Carries axle and motor of a cart's steered bogie, and rocks 5 degrees each way under a cradle. Datum: axle centre (x back, y right, z up; mm).

- Rocking axis: along x at z 32. M8 shoulder screws seat at x -54 and 45, with nuts inside.
- Cradle's underside: z 53. Four M5 heads, 8.5 wide, hang 5 below it on a 42 circle; leads come down its middle.
- Axle: one unit, 62 thick to y ±30, 20 beyond ±33. It enters before its bearing housings, which have 54 barrels, flanges seated at y ±43 and four M4 screws on a 65 circle.
- Motor: 42 thick, across the cart at x 78.6, from y -36 to 100.5. Its 4 mm plate slides 1 forward and 5 back, on M5 screws at z ±26.
- Chain cover: M4 at x 49, z ±7, left.
- Loads: 280 N on the wheels, 140 N pull, 216 N chain.
- Floor: z -50, steps of 5.
- 200 a year.

One blank of 3 mm S235 with four bends gives a back, two cheeks and two ears, with no welding to distort it. The ears' holes are reamed after bending, so that both pivots line up.

The axle can't be threaded in sideways. Each cheek therefore has a 54.2 mm hole with a 28 mm slot open below it. The 20 mm axle ends rise through the slots, and the housings then fill the holes.

Only the left cheek reaches back to the motor. The right one stops at x 39, because the motor passes behind it, with 17.6 mm to spare when slid fully forward. Slots in the left cheek give the motor's plate 6 mm of travel.

The back's top lies at z 50.5. Four 13 mm holes let the screw heads dip in and leave room for the rocking, which shifts them by under 2 mm. The leads pass a 20 mm hole. The cheeks end 12 mm above the floor, clear of steps.

The model, in build123d:

```python
"""Fork. The left cheek reaches back to carry the motor. The axle comes in from below, through the slots. The origin is on the floor, 50 under the axle's centre."""

import math
from build123d import *

FRAME_T = 3
BEARING = (20, 42, 12)  # 6004
SPINDLE_PCD = 42
WHEEL_D = 100
AXLE_Z = WHEEL_D / 2
FORK_Y, FORK_Z, FORK_X, FORK_SLOT = 40, 97.5, (-48, 39), 28
ROCK_Z = 82
ROCK_EYE = 13
PIVOT_THREAD = (8, 13)
AXLE_BARREL = 54
AXLE_PCD = 65
MOTOR_X = 78.6
MOTOR_BOSS = 22
SLIDE_SCREW = 26
TENSION = (-1, 5)  # its travel: slack to close the chain, and take-up for 3% of stretch
COVER_R = (40, 34)
COVER_SCREWS = ((49, 43), (49, 57))
CLEAR = {3: 3.4, 4: 4.5, 5: 5.5, 6: 6.6, 8: 9, 10: 11}  # clearance holes
SIDES = (-1, 1)
X = Vector(1, 0, 0)
Y = Vector(0, 1, 0)


def polar(radius, angle):
    return radius * math.cos(math.radians(angle)), radius * math.sin(math.radians(angle))


def circle_of(pcd):
    """Four screws on a pitch circle."""
    return [polar(pcd / 2, 45 + 90 * k) for k in range(4)]


def side_plane(y):
    """A plane at y, drawn in x and z; it looks toward -y."""
    return Plane.XZ.offset(-y)


def outline(plane, points):
    """A polygon; a third number rounds that corner."""
    with BuildSketch(plane) as sketch:
        with BuildLine():
            Polyline(*[p[:2] for p in points], close=True)
        make_face()
        for p in points:
            if len(p) > 2:
                fillet(sketch.vertices().sort_by_distance((p[0], p[1], 0))[0], p[2])
    return sketch.sketch


def bent(plane, points, t):
    """Section of a sheet whose face runs through the points, with its metal on the left. The bends' inside radius is t."""
    path = [Vector(*p) for p in points]
    ways = [(b - a).normalized() for a, b in zip(path, path[1:])]
    lefts = [Vector(-w.Y, w.X) for w in ways]
    face, back = [points[0]], [tuple(path[0] + lefts[0] * t)[:2]]
    for p, a, b, way in zip(path[1:], lefts, lefts[1:], ways[1:]):
        inside_left = way.dot(a) > 0
        face.append((p.X, p.Y, 2 * t if inside_left else t))
        back.append((*tuple(p + (a + b) * t / (1 + a.dot(b)))[:2], t if inside_left else 2 * t))
    return outline(plane, [*face, points[-1], tuple(path[-1] + lefts[-1] * t)[:2], *back[::-1]])


def discs(plane, holes):
    """Circles (u, v, diameter) on a plane."""
    with BuildSketch(plane) as sketch:
        for u, v, d in holes:
            with Locations((u, v)):
                Circle(d / 2)
    return sketch.sketch


CHEEK_Y, FORK_TOP = FORK_Y + FRAME_T, FORK_Z + FRAME_T
FORK_EARS = [x + s * 2 * FRAME_T for s, x in zip(SIDES, FORK_X)]  # outer faces, front and rear


def rocking_ears(faces, top, wide, bore):
    """A strip along x, with both ends bent down round the rocking axis."""
    knee, foot = top - 8, ROCK_Z - ROCK_EYE
    with BuildPart() as strip:
        extrude(bent(Plane.XZ, [(faces[1], knee), (faces[1], top), (faces[0], top), (faces[0], knee)], FRAME_T), amount=wide / 2, both=True)
        for s, x in zip(SIDES, faces):
            extrude(outline(Plane.YZ.offset(x), [(-wide / 2, knee), (-ROCK_EYE, foot, 8), (ROCK_EYE, foot, 8), (wide / 2, knee)]), amount=FRAME_T, dir=-X * s)
        extrude(discs(Plane.YZ, [(0, ROCK_Z, bore)]), amount=WHEEL_D, both=True, mode=Mode.SUBTRACT)
    return strip.part


SLIDE_SCREWS = [s * SLIDE_SCREW for s in SIDES]


def tension_slots(plane, slots):
    """Slots (height, width) over the motor's travel."""
    with BuildSketch(plane) as sketch:
        for z, wide in slots:
            with Locations((MOTOR_X + sum(TENSION) / 2, z)):
                SlotCenterToCenter(TENSION[1] - TENSION[0], wide)
    return sketch.sketch


knee = FORK_Z - 8
with BuildPart() as fork:
    extrude(bent(Plane.YZ.offset(FORK_X[0]), [(CHEEK_Y, knee), (CHEEK_Y, FORK_TOP), (-CHEEK_Y, FORK_TOP), (-CHEEK_Y, knee)], FRAME_T), amount=FORK_X[1] - FORK_X[0], dir=X)
    add(rocking_ears(FORK_EARS, FORK_TOP, FORK_Y, PIVOT_THREAD[0] + 0.1))
    for s in SIDES:
        plane, foot = side_plane(s * CHEEK_Y), AXLE_Z - COVER_R[0] + 2
        rear = [(FORK_X[1], foot, 20)] if s > 0 else [(25, foot, 40), (MOTOR_X + COVER_R[1], AXLE_Z - COVER_R[1] - 1, 30), (MOTOR_X + COVER_R[1], AXLE_Z + COVER_R[1] + 1, 30)]
        extrude(outline(plane, [(FORK_X[0], knee), (-COVER_R[0] + 4, foot, 20), *rear, (FORK_X[1], knee)]), amount=FRAME_T, dir=-Y * s)
        with BuildSketch(plane):
            with Locations((0, AXLE_Z)):
                Circle((AXLE_BARREL + 0.2) / 2)
                Rectangle(FORK_SLOT, WHEEL_D, align=(Align.CENTER, Align.MAX))
            with Locations(*[(x, AXLE_Z + z) for x, z in circle_of(AXLE_PCD)], *(COVER_SCREWS if s < 0 else ())):
                Circle(CLEAR[4] / 2)
        extrude(amount=FRAME_T, both=True, mode=Mode.SUBTRACT)
    extrude(tension_slots(side_plane(-FORK_Y), [(AXLE_Z, MOTOR_BOSS), *[(AXLE_Z + z, CLEAR[5]) for z in SLIDE_SCREWS]]), amount=FRAME_T, mode=Mode.SUBTRACT)
    extrude(discs(Plane.XY.offset(FORK_Z), [(0, 0, BEARING[0]), *[(x, y, 13) for x, y in circle_of(SPINDLE_PCD)]]), amount=FRAME_T, mode=Mode.SUBTRACT)  # for the leads, and the heads of the spindle's screws

result = fork.part
```
